Rotary knives slit a plastic tape, and fingers must be kept off them from above, front and rear. Zero is the tape's centre at the knives: x the way the tape runs, y to the rear, z up.

- Two plates carry the knives. Their tops are at z 43, with M4 threads at x ±18, y ±32. The knives reach z 40.5.
- A gear case, open at the top and, above the motor plate, at the back, extends back to y 58 and must be closed too.
- Behind it stands a motor plate from y 58 to 64, its top at z -12.
- The cover starts at x -27, level with the infeed guard, and reaches past a fixed exit rod that ends at x 92.
- At the exit a trim guide, from x 24 to 46, y ±36 and up to z 42, shuts off the knives but for the tape's slot.
- Tape enters and leaves freely along x.
- A hand may lean on the free end with 100 N.
- It comes off for every knife change. Yearly number: 60.

Only two sides and the top need closing, so the hood is a channel: one sheet of 1.5 mm DC01 with two folds and both ends open for the tape. It is laser-cut, tumbled, because it is handled often, and powder coated.

It is 131 mm long and 116 mm wide. Lying on the plates' tops, it clears the knives by 2.5 mm and closes the gear case. Its rear flange passes 1.5 mm behind the case and covers its open back.

The motor plate limits the flanges. At 54 mm overall height they end 9.5 mm below the tape, 2.5 mm above that plate, so they cover the cutting line from front and rear.

The free end overhangs the last screws by 86 mm. A 100 N hand makes 8.6 N m there, and the deep flanges keep the stress under 4 MPa.

Four 4.5 mm holes take the M4 screws. The front flange also has a 4 x 32 mm slot near the infeed end.

The model, in build123d:

```python
"""Slitter hood. Open at both ends: the tape passes under it.

Its origin is the middle of its top face, at x 38.5, y 3, z 44.5 from the tape's centre at the knives.
"""

from build123d import *

UP = (0, 0, 1)
LEFT = (-1, 0, 0)
RIGHT = (1, 0, 0)
FRONT = (0, -1, 0)
BACK = (0, 1, 0)
ORIGIN = [(0, 0, 0)]
CUT = Mode.SUBTRACT
CLEAR = {3: 3.4, 4: 4.5, 5: 5.5, 6: 6.6, 8: 9, 10: 11}


def pair(x, y=0, z=0):
    return [(-x, y, z), (x, y, z)]


def four(x, y, z=0):
    return pair(x, -y, z) + pair(x, y, z)


TAPE_Y = 205
SHEET = 1.5
BEND_R = 1.5
CORNER_GAP = 0.2
SLITTER_X = 1274
SLITTER_T = 10
SLITTER_GAP = 54
SLITTER_SCREW_X = 14
HOOD_X, HOOD_Y, HOOD_H, HOOD_SLOT, HOOD_SLOT_IN = (1247, 1378), (150, 266), 54, (4, 32), 8


def slab(width, depth, z0, z1, r=0, at=ORIGIN, mode=Mode.ADD, plane=Plane.XY):
    """A rectangle with corners of radius r at each point, extruded from z0 to z1."""
    with BuildSketch(plane.offset(z0)) as outline:
        with Locations(*[p[:2] for p in at]):
            RectangleRounded(width, depth, r) if r else Rectangle(width, depth)
    extrude(outline.sketch, z1 - z0, dir=plane.z_dir, mode=mode)


def faces_at(points, out):
    return Locations(*[Plane(Vector(*p), z_dir=out).location for p in points])


def drilled(d, points, out, depth):
    """Holes into the face that looks toward out."""
    with faces_at(points, out):
        Cylinder(d / 2, depth, align=(Align.CENTER, Align.CENTER, Align.MAX), mode=CUT)


def pan(width, height, depth, sides=(LEFT, RIGHT, FRONT, BACK)):
    """A folded tray: its outer face at z = 0, flanges toward -z that meet corner to corner."""
    bend = BEND_R + SHEET
    slab(width - 2 * bend, height - 2 * bend, -SHEET, 0)
    for out in sides:
        reach, span = (width / 2, height / 2) if out[0] else (height / 2, width / 2)
        across = Plane((0, 0, 0), x_dir=out, z_dir=Vector(out).cross(Vector(UP)))
        with BuildSketch(across) as fold:
            with Locations((reach - bend, -bend)):
                Circle(bend)
                Circle(BEND_R, mode=CUT)
                Rectangle(bend, bend, align=Align.MIN, mode=Mode.INTERSECT)
        extrude(fold.sketch, span - bend, both=True)
        wing = span - SHEET - CORNER_GAP
        slab(SHEET, depth - bend, -wing, wing, at=[(reach - SHEET / 2, -(depth + bend) / 2)], plane=across)


def shifted(points, x=0, y=0, z=0):
    return [(p[0] + x, p[1] + y, (p[2] if len(p) > 2 else 0) + z) for p in points]


SLITTER_PLATE_Y = (SLITTER_GAP + SLITTER_T) / 2
HOOD_MIDDLE = (sum(HOOD_X) / 2, sum(HOOD_Y) / 2)
HOOD_SCREWS = shifted(four(SLITTER_SCREW_X + 4, SLITTER_PLATE_Y), SLITTER_X - HOOD_MIDDLE[0], TAPE_Y - HOOD_MIDDLE[1])

length, width = HOOD_X[1] - HOOD_X[0], HOOD_Y[1] - HOOD_Y[0]
with BuildPart() as p:
    pan(length, width, HOOD_H, (FRONT, BACK))
    drilled(CLEAR[4], HOOD_SCREWS, UP, SHEET)
    slab(*HOOD_SLOT, width / 2 - SHEET, width / 2, 1.5, [(HOOD_SLOT_IN - length / 2, -HOOD_SLOT_IN - HOOD_SLOT[1] / 2)], CUT, Plane.XZ)

result = p.part
```
